Please draw the main upright of a robot's body frame. Two of them stand behind a large display and carry the roof, neck and head.

Datum is where the upright's axis meets the horizontal floor plate, to which it is welded. The axis leans back 10 degrees from plumb. After 539 mm along the axis it meets a roof arm of the same section, which runs rearward and rises at 9.5 degrees; the two are welded corner to corner.

The display's tray lies against the front face, 10 mm from the axis. It has M4 x 25 studs, of which 23.5 mm stand out behind the tray, at 133.7 and 433.7 mm along the axis. Nuts go on from behind, and the tray needs 0.75 mm of adjustment all round.

A push on the head bends each upright rearward with 25 N m at the foot and 21 N m at the lower stud. Indoors; 2,000 a year.

The stud length limits the depth: 23.5 mm must pass the section and still hold a 3.2 mm nut. A 20 mm square tube leaves 3.5 mm, just enough. I use 20 x 20 x 1.5 in S235, which welds easily and needs only a saw and a drill.

The foot is cut at 10 degrees to sit flat on the plate. At the top the two tubes turn through 70.5 degrees, so each gets a mitre of 35.25 degrees and their cut faces match.

The stud holes are 5.5 mm through front and rear walls, which gives an M4 stud its 0.75 mm of adjustment. They also make the weakest section, since they remove metal from the most stressed walls. With the tube's rounded corners, the section modulus falls from about 608 to 466 mm³ there, and 21 N m gives 45 MPa. At the foot it is 41 MPa. Powder coating follows welding.

CAD program (build123d, mm):

```python
"""Upright, laid along x from the datum, with its front toward +y; only FACE, ROOF and UPRIGHT_FOOT are in the robot's own axes.
The display's studs pass both walls, with 0.75 of play to adjust the tray."""

from math import cos, radians, sin, tan
from build123d import *

SIDES = (1, -1)  # left, right; the robot drives toward -y
CLEAR = {2: 2.4, 3: 3.4, 4: 4.5, 5: 5.5, 6: 6.6, 10: 10.5}  # clearance holes of metric screws


def grid(across, along, x=0, y=0):
    return [(x + i * across / 2, y + j * along / 2) for i in SIDES for j in SIDES]


def slope(angle):
    return tan(radians(angle))


FOOT_Z = 177
LEAN = 10
FOOT_PLAN = dict(half=185, widest=-3, front=-171, nose=145, front_bow=0, front_r=38, rear=183, tail=157, rear_bow=27, rear_r=48)
ROOF_Z = 745
ROOF_SLOPE = 9.5
FACE = Plane((0, FOOT_PLAN["front"], FOOT_Z), (1, 0, 0), (0, -cos(radians(LEAN)), sin(radians(LEAN))))  # y runs up the leaning front
ROOF = Plane((0, 0, ROOF_Z), (1, 0, 0), (0, -sin(radians(ROOF_SLOPE)), cos(radians(ROOF_SLOPE))))
BAY_CEILING = 700.5
LINER_WALL = 3
DISPLAY_LOW = 72
DISPLAY_TOP = 510
FLOOR_T = 3
FLOOR_TOP = FOOT_Z + FLOOR_T
TUBE, TUBE_WALL, TUBE_R, FRAME_X = 20, 1.5, 2, 65
DISPLAY_DEEP = 14
MAGNET_T = 6
CEILING_DEEP = (ROOF_Z - BAY_CEILING - LINER_WALL) * cos(radians(ROOF_SLOPE))
ROOF_ARM_DEEP = CEILING_DEEP - MAGNET_T - TUBE / 2
UPRIGHT_DEEP = DISPLAY_DEEP + TUBE / 2
UPRIGHT_FOOT = Vector(0, FOOT_PLAN["front"] + FLOOR_T * slope(LEAN) + UPRIGHT_DEEP / cos(radians(LEAN)), FLOOR_TOP)
UPRIGHT_L = (ROOF.to_local_coords(UPRIGHT_FOOT).Z + ROOF_ARM_DEEP) / -FACE.y_dir.dot(ROOF.z_dir)
KNEE_MITRE = (90 - LEAN - ROOF_SLOPE) / 2
DISPLAY_MID = (DISPLAY_LOW + DISPLAY_TOP) / 2
DISPLAY_STUDS = grid(2 * FRAME_X, 300, y=DISPLAY_MID)
UPRIGHT_BORES = [(v - FACE.to_local_coords(UPRIGHT_FOOT).Y, CLEAR[5], CLEAR[5]) for x, v in DISPLAY_STUDS if x > 0]


def holes(plane, spots, d, depth):
    with BuildSketch(plane, mode=Mode.PRIVATE) as circles:
        with Locations(*spots):
            Circle(d / 2)
    extrude(circles.sketch, amount=depth, both=True, mode=Mode.SUBTRACT)


length = UPRIGHT_L
start = -LEAN
end = KNEE_MITRE
bores = UPRIGHT_BORES
high = 0

with BuildPart() as bar:
    with BuildSketch(Plane.YZ.offset(-TUBE)):
        RectangleRounded(TUBE, TUBE, TUBE_R)
        RectangleRounded(TUBE - 2 * TUBE_WALL, TUBE - 2 * TUBE_WALL, TUBE_R - TUBE_WALL, mode=Mode.SUBTRACT)
    extrude(amount=length + 2 * TUBE)
    split(bisect_by=Plane((0, 0, 0), z_dir=(1, -slope(start), 0)))
    split(bisect_by=Plane((length, 0, 0), z_dir=(-1, slope(end), 0)))
    for x, *sizes in bores:
        for side, d in zip(SIDES, sizes):
            holes(Plane.XZ.offset(-side * TUBE / 2), [(x, high)], d, 2 * TUBE_WALL)

result = bar.part
```
